Right wall of the compartment where a patient finds a medicine bag. Positions: (back from the kiosk's front, up from the floor), mm.

- Welded to it: a stainless tray, from (6.5, 664) down to (6.5, 640) and on to its corner (46, 584), up at 35° to (372, 812), then to (372, 850); a roof from (5, 935) to (47, 956). The fascia's back is at 5.
- Outside: flap damper, 10 mm neck at (14, 818), M3 screws 13 above and below; lid bolt, 6 mm, at (336, 846), M3 screws 18 above and below; lid motor, 13 mm boss at (64, 946), 7 N m peak. Its four M4 screws, 48 x 30 apart, centre 11 behind the boss on a line falling 20° rearwards.
- M12 sensors at (48.5, 598), (97.6, 632), (24, 700).
- Inside: M6 flap stop, nutted outside, at (27, 795.5); M6 lid stop at (293, 844.5).
- Wiped often; 150 a year.

One flat plate can carry the whole mechanism, and then a single cutting program sets every distance between flap, lid, bolt and sensors. I cut it by laser from 3 mm 304, which welds to the stainless tray and can stay bare where it is wiped.

Three millimetres give M3 screws six full turns, so damper and bolt need no nuts. The lid stop is tapped M6 as well. The flap stop gets a 6.2 mm clearance hole. The motor's 7 N m, on four screws 28 mm from their centre, is only 62 N each.

The outline follows the tray: a foot at 550, below its corner, a slanting lower edge, and a rear edge at 378, just past the tray. In front it steps round the roof, and a cheek rises to 1,075 beside the lid. Holes for moving or fitted parts are a little wide: 10.5 for the damper's neck, 6.5 for the bolt, 14 for the boss, 12.3 for the sensors.

The model, in CadQuery:

```python
"""Right hatch side."""

import math
import cadquery as cq

SIDES = (-1, 1)
CLEAR = {3: 3.4, 4: 4.5, 5: 5.5, 6: 6.6, 8: 9, 10: 11}
TRIM_T = 2
FASCIA_T = 3
FASCIA_BACK = TRIM_T + FASCIA_T
FLAP_PIVOT = (14, 818)
STOP_R = 26
STOP_ANGLE = -60
FLAP_STOP = (FLAP_PIVOT[0] + STOP_R * math.cos(math.radians(STOP_ANGLE)), FLAP_PIVOT[1] + STOP_R * math.sin(math.radians(STOP_ANGLE)))
DAMPER_SCREW = 13
DAMPER_NECK = (10, 6.3)
BOLT_SCREW = 18
FLAP_SWITCH = (24, 700)
HATCH_SIDE_T = 3
HATCH_FOOT = 550
HATCH_REAR = 378
CHEEK_TOP = 1075
SENSOR_HOLE = 12.3
TRAY_CORNER = (46, 584)
TRAY_SLOPE = 35
TRAY_ROOF = ((FASCIA_BACK, 935), (47, 956))
BAG_BEAMS = ((10, 10), (70, 10))  # along the tray's floor from its corner, and above it
SHUTTER_PIVOT = (64, 946)
SHUTTER_SLOPE = 20
SHUTTER_HALF = 12
SHUTTER_BOLT = (290, -1)
SHUTTER_STOP = (250, -SHUTTER_HALF - 5)
WORM_BOX = (58, 40, 33)
WORM_END = 18
WORM_HOLES = (48, 30)


def four(a, b, centre=(0, 0)):
    """The corners of a rectangle of half sizes a and b."""
    return [(centre[0] + i * a, centre[1] + j * b) for i in SIDES for j in SIDES]


def slanted(frame, point):
    """Where a point of a slanted piece lies, seen from the side."""
    return (frame * cq.Location((0, *point))).toTuple()[0][1:]


SHUTTER = cq.Location((0, *SHUTTER_PIVOT), (-SHUTTER_SLOPE, 0, 0))
TRAY = cq.Location((0, *TRAY_CORNER), (TRAY_SLOPE, 0, 0))
BAG_SENSORS = [slanted(TRAY, beam) for beam in BAG_BEAMS]
SHUTTER_BOLT_AT, SHUTTER_STOP_AT = slanted(SHUTTER, SHUTTER_BOLT), slanted(SHUTTER, SHUTTER_STOP)
WORM_THREADS = four(WORM_HOLES[0] / 2, WORM_HOLES[1] / 2, (WORM_BOX[0] / 2 - WORM_END, 0))
WORM_SCREWS = [slanted(SHUTTER, hole) for hole in WORM_THREADS]
DAMPER_SCREWS = [(FLAP_PIVOT[0], FLAP_PIVOT[1] + s * DAMPER_SCREW) for s in SIDES]


def hatch_side(bolts, *more):
    """bolts: where its solenoids sit; more: the centres and size of each further set of holes."""
    (front, eave), (ridge_y, ridge_z) = TRAY_ROOF
    side = (
        cq.Workplane("YZ")
        .polyline([(front, HATCH_FOOT), (80, HATCH_FOOT), (HATCH_REAR, 760), (HATCH_REAR, 900), (85, CHEEK_TOP), (ridge_y, CHEEK_TOP), (ridge_y, ridge_z + 2), (front, eave + 2)])
        .close()
        .extrude(HATCH_SIDE_T / 2, both=True)
        .edges("|X")
        .filter(lambda e: e.Center().y > ridge_y + 1)
        .fillet(6)
    )
    for centres, hole in (([FLAP_PIVOT], DAMPER_NECK[0] + 0.5), (DAMPER_SCREWS, 3), ([FLAP_STOP], 6.2), (BAG_SENSORS, SENSOR_HOLE), ([SHUTTER_STOP_AT], 6),
                          (bolts, 6.5), ([(y, z + s * BOLT_SCREW) for y, z in bolts for s in SIDES], 3), *more):
        side = side.cut(cq.Workplane("YZ").pushPoints(centres).circle(hole / 2).extrude(HATCH_SIDE_T, both=True))
    return side


result = hatch_side([SHUTTER_BOLT_AT], ([SHUTTER_PIVOT], 14), (WORM_SCREWS, CLEAR[4]), ([FLAP_SWITCH], SENSOR_HOLE))
```
